An actuator's gears lie in a tray and need a cover against dust and splashes (IP54, 0 to 50 °C), 50,000 a year. From the spindle's axis and the tray's rim, the rim is 83 to 86 mm wide from y = -45 to 45 and 66 mm to 113.5, with a 2.2 mm lip inside, a 1 mm sponge gasket squeezed to 0.65 mm, and 2.9 mm screws rising at (±33, -34), (-25, 64), (25, 48.5) and (±26, 105.5), the last four into shells above. Through it pass a 10 mm turning neck at (0, -26.4), 35.8 mm high, and a 7.9 mm key shaft at (-16.4, 21.7), 49.5 mm high, each with a 1.5 mm O-ring, the shaft's in a groove 6.5 mm across; the spindle rises to 41.5 mm, and a frame 66 mm wide, with a 24.4 mm motor at (0, 90), sits behind y = 39.5, 16.5 mm up, sloping 3.5° down rearward. An accessory driven by the neck needs two slots in the roof, 4.8 x 8 mm and 2.5 mm deep, at (±12.5, -26.4), and two hook pockets in an upright face at y = -18.3, 6.4 mm wide and 2.5 mm deep, at x = ±20, from 38 to 42.3 mm up.

The cover closes the tray, seals two shafts and carries the frame. It is moulded in PC-ABS V0 with walls of 2 to 2.5 mm, since one tool then gives all its seats and bores.

The roof follows what stands below it. Over the nose it is 36 mm high, so the turning neck ends 0.2 mm under its surface. Behind that a tower rises to 53.5 mm, above the spindle and the key shaft.

Six columns reach 0.65 mm below the wall's edge and stand on the tray. They set the gasket's squeeze and keep the screws' force off the sponge. The front two take the screw threads; the other four are plain, so that their screws clamp the upper shells as well.

A 12.6 mm bore squeezes the ring on the 10 mm neck by 0.2 mm all round. The sloping deck has an opening of 43 x 61 mm in which the motor stands, a gasket groove, and a lip 1.3 mm high that centres the frame.

CAD program (CadQuery, mm):

```python
"""Gear cover. The origin is on the spindle's axis, 96.5 mm below the tray's rim; z points up."""

from math import cos, radians, sin, tan
import cadquery as cq

NOSE, HOOD_END, STEP_END, MODULE_FRONT, TAIL = -45, 38, 45, 39.5, 113.5
HOOD_X, BULGE_X, BULGE_Y, MODULE_X, FACET_X, CREASE_X = 41.5, 43, 16.5, 33, 26.5, 25.5
TOWER_X, TOWER_FRONT, TOWER_END = 34, -18.5, 35.5
RIM = 96.5
DECK = 113
SHOULDER = 132.5
TOP = 150
DECK_FALL = 3.5
WALL = 2
MODULE_WALL = 2.7
GASKET_SQUEEZED = 0.65
GASKET_LAND = 0.8
HOOK_POCKET_X = 20
ROOF_SLOT_X = 12.5
SHAFT_SEAL_Z = 137
SOCKET_SEAL_Z = 128.5
MESHES = [(0.8, 14, 54, 127), (0.6, 15, 40, 55), (0.6, 18, 45, 57), (0.6, 18, 48, 58), (0.6, 18, 48, 84), (0.5, 14, 50, 170)]
SOCKET_MESH = (0.8, 12, 54, -90)


def next_axis(at, mesh):
    module, pinion, wheel, bearing = mesh
    distance = module * (pinion + wheel) / 2
    return at[0] + distance * cos(radians(bearing)), at[1] + distance * sin(radians(bearing))


AXES = [(0, 0)]
for mesh in MESHES:
    AXES.append(next_axis(AXES[-1], mesh))
SPINDLE, OVERRIDE, SLOW, MIDDLE, FAST, RELEASE, MOTOR = AXES
SOCKET = next_axis(SPINDLE, SOCKET_MESH)
NOSE_SCREWS = [(-33, -34), (33, -34)]
MODULE_SCREWS = [(-25, 64), (25, 48.5), (-26, 105.5), (26, 105.5)]
ROOF_SLOTS = [(-ROOF_SLOT_X, 0), (ROOF_SLOT_X, 0)]
HOOK_POCKETS = [(-HOOK_POCKET_X, 0), (HOOK_POCKET_X, 0)]
COLUMN_TOP = 116
DECK_PLACE = cq.Location((0, HOOD_END, DECK), (-DECK_FALL, 0, 0))


def rect(x0, x1, y0, y1, r=0):
    return [(x0, y0, r), (x1, y0, r), (x1, y1, r), (x0, y1, r)]


def both_sides(half):
    return half + [(-x, *rest) for x, *rest in reversed(half)]


def directions(corners):
    """For each corner its point, and the directions of the sides before and after it."""
    points = [cq.Vector(c[0], c[1], 0) for c in corners]
    sides = [(points[(k + 1) % len(points)] - p).normalized() for k, p in enumerate(points)]
    return [(p, sides[k - 1], sides[k]) for k, p in enumerate(points)]


def inset(corners, by, least_radius=1.2):
    moved = []
    for (x, y, *r), (_, a, b) in zip(corners, directions(corners)):
        step = (a + b) * (by / (1 + a.dot(b)))
        radius = max(r[0] - (by if a.cross(b).z > 0 else -by), least_radius) if any(r) else 0
        moved.append((x - step.y, y + step.x, radius))
    return moved


HOOD_PLAN = both_sides([(FACET_X, NOSE), (HOOD_X, NOSE + 2.5, 3), (HOOD_X, HOOD_END + 0.5, 3)])
TOWER_PLAN = both_sides([(FACET_X, TOWER_FRONT), (TOWER_X, TOWER_FRONT + 1.5, 2), (TOWER_X, TOWER_END - 1.5, 2), (FACET_X, TOWER_END)])
MODULE_PLAN = both_sides([(FACET_X, MODULE_FRONT), (MODULE_X, MODULE_FRONT + 1.5, 2), (MODULE_X, TAIL, 3)])


def outline(corners, plane, offset):
    """A closed wire through the corners, each rounded by its radius."""
    bends = []
    for (_, _, *r), (p, a, b) in zip(corners, directions(corners)):
        reach = r[0] * (b - a).Length / (a + b).Length if any(r) else 0
        bends.append((p - a * reach, p + b * reach, reach))
    start = bends[0][1]
    sketch = cq.Workplane(plane).workplane(offset=offset).moveTo(start.x, start.y)
    for before, after, reach in bends[1:] + bends[:1]:
        sketch = sketch.lineTo(before.x, before.y)
        if reach:
            sketch = sketch.tangentArcPoint((after.x, after.y), relative=False)
    return sketch.close()


def pad(corners, start, end, draft=0, plane="XY"):
    """An outline extruded from start to end along the plane's normal; it narrows by the draft on its way."""
    base = outline(corners, plane, start)
    if not draft:
        return base.extrude(end - start)
    narrowed = inset(corners, abs(end - start) * tan(radians(draft)), 0)
    return cq.Workplane(obj=cq.Solid.makeLoft([base.val(), outline(narrowed, plane, end).val()], True))


def repeated(body, places):
    shape = body.val()
    return cq.Workplane("XY").pushPoints(places).eachpoint(lambda place: shape.moved(place))


def turned(profile, places=((0, 0),)):
    """A profile of (diameter, z), revolved about an upright axis at each place."""
    corners = [(0, profile[0][1]), *[(d / 2, z) for d, z in profile], (0, profile[-1][1])]
    return repeated(cq.Workplane("XZ").polyline(corners).close().revolve(360, (0, 0, 0), (0, 1, 0)), places)


def boss(d, start, end, places=((0, 0),), draft=0):
    return turned([(d, start), (d - 2 * abs(end - start) * tan(radians(draft)), end)], places)


def below(body, place, depth=0):
    """What lies under the tilted plane at a place, or under its parallel at a depth."""
    return body.intersect(cq.Workplane(cq.Plane(place)).workplane(offset=-depth).rect(400, 400).extrude(-200))


def crowned(plan, z0, z1, draft, fall, edge):
    """A drafted block whose roof falls away outside the creases, with rounded top edges."""
    body = pad(plan, z0, z1, draft)
    for side in (-1, 1):
        body = below(body, cq.Location((side * CREASE_X, 0, z1), (0, side * fall, 0)))
    if edge:
        roof = [e for f in body.faces().vals() if f.normalAt().z > 0.5 for e in f.Edges()]
        border = [e for e in roof if sum(e.isSame(other) for other in roof) == 1]
        body = body.newObject(border).fillet(edge)
    return body


def cover_form(wall=0):
    """The gear cover's outside, or with a wall the room in it: hood, side bulges, tower, step and sloping deck."""
    z0, edge = RIM + GASKET_SQUEEZED, 0 if wall else 1
    body = below(pad(inset(rect(-HOOD_X, HOOD_X, 25, STEP_END, 3), wall), z0, DECK + 2, 1.5), DECK_PLACE, wall)
    if edge:
        body = body.faces(">Z").edges().fillet(edge)
    body = body.union(pad(inset(rect(-MODULE_X, MODULE_X, 25, TAIL, 3), wall), z0, DECK + 2, 0.6))
    body = below(body, DECK_PLACE, wall * 1.25)
    return (
        body.union(crowned(inset(HOOD_PLAN, wall), z0, SHOULDER - wall, 1.5, 10, edge))
        .union(crowned(inset(rect(-BULGE_X, BULGE_X, -BULGE_Y, BULGE_Y, 3), wall), z0, SHOULDER + 1.2 - wall, 1.5, 10, edge))
        .union(crowned(inset(TOWER_PLAN, wall), SHOULDER - 6, TOP - wall, 1, 12, edge))
    )


def dimple(at, d):
    return cq.Workplane("XZ", origin=(*at, TOP + 2 * d - d / 16)).sphere(2 * d)


def band(plan, width, z0, z1):
    return pad(plan, z0, z1).cut(pad(inset(plan, width), z0, z1))


def gasket_seat(body, place):
    """A groove for the gasket, and inside it a lip that centres the next shell"""
    groove_width = MODULE_WALL + 0.1 - GASKET_LAND
    plan = inset(MODULE_PLAN, GASKET_LAND + groove_width)
    lip = (
        pad(plan, 0, 1.3, 5)
        .cut(pad(inset(plan, 1.2), 0, 1.3, -5))
        .cut(repeated(pad(rect(-9, 9, -9, 9), 0, 1.3, -5), MODULE_SCREWS))
    )
    groove = band(inset(MODULE_PLAN, GASKET_LAND), groove_width, -GASKET_SQUEEZED, 0)
    return body.cut(cq.Workplane(obj=groove.val().moved(place))).union(cq.Workplane(obj=lip.val().moved(place)))


# the room, less what stands in it
room = (
    cover_form(WALL)
    .cut(boss(6.5, RIM, SHOULDER, NOSE_SCREWS + MODULE_SCREWS, -0.5))
    .cut(boss(16, SOCKET_SEAL_Z - 3, SHOULDER, [SOCKET], -1))
    .cut(boss(12.5, SHAFT_SEAL_Z - 3, TOP, [OVERRIDE], -1))
    .cut(repeated(pad(rect(-5.5, 5.5, SOCKET[1] - 5.5, SOCKET[1] + 5.5, 1), SHOULDER, SHOULDER - 3.8, 1), ROOF_SLOTS))
    .cut(repeated(pad(rect(-5, 5, TOWER_FRONT + 0.5, TOWER_FRONT + 4.1, 0.8), TOP, SHOULDER - WALL, 0.5), HOOK_POCKETS))
)

part = (
    cover_form()
    .cut(room)
    .union(boss(6.5, RIM, RIM + GASKET_SQUEEZED, NOSE_SCREWS + MODULE_SCREWS, -0.5))
    .cut(pad(rect(-21.6, 21.6, 46, 107, 3), DECK + 1, DECK - 10, 1))
    .union(boss(6.3, COLUMN_TOP, DECK - 5, MODULE_SCREWS, -1))
)
part = gasket_seat(part, DECK_PLACE * cq.Location((0, -HOOD_END, 0)))
part = (
    part.cut(boss(3.3, COLUMN_TOP, RIM, MODULE_SCREWS, -0.5))
    .cut(turned([(3.7, RIM), (3.3, COLUMN_TOP), (2.45, COLUMN_TOP + 1), (2.2, SHOULDER - 4)], NOSE_SCREWS))
    .cut(turned([(13.2, SOCKET_SEAL_Z - 3), (12.6, SOCKET_SEAL_Z - 1), (12.6, SHOULDER - WALL), (10.3, SHOULDER - WALL), (10.3, SHOULDER)], [SOCKET]))
    .cut(turned([(9.8, SHAFT_SEAL_Z - 3), (9.05, SHAFT_SEAL_Z - 1.5), (9.3, TOP - 0.5), (10.2, TOP)], [OVERRIDE]))
    # slots and pockets
    .cut(repeated(pad(rect(-2.4, 2.4, SOCKET[1] - 4, SOCKET[1] + 4), SHOULDER, SHOULDER - 2.5, 2), ROOF_SLOTS))
    .cut(repeated(pad(rect(-3.2, 3.2, SHOULDER + 2, SHOULDER + 6.3), -TOWER_FRONT, -TOWER_FRONT - 2.7, 3, "XZ"), HOOK_POCKETS))
    .cut(dimple((0, 17.5), 8))
)

result = part
```
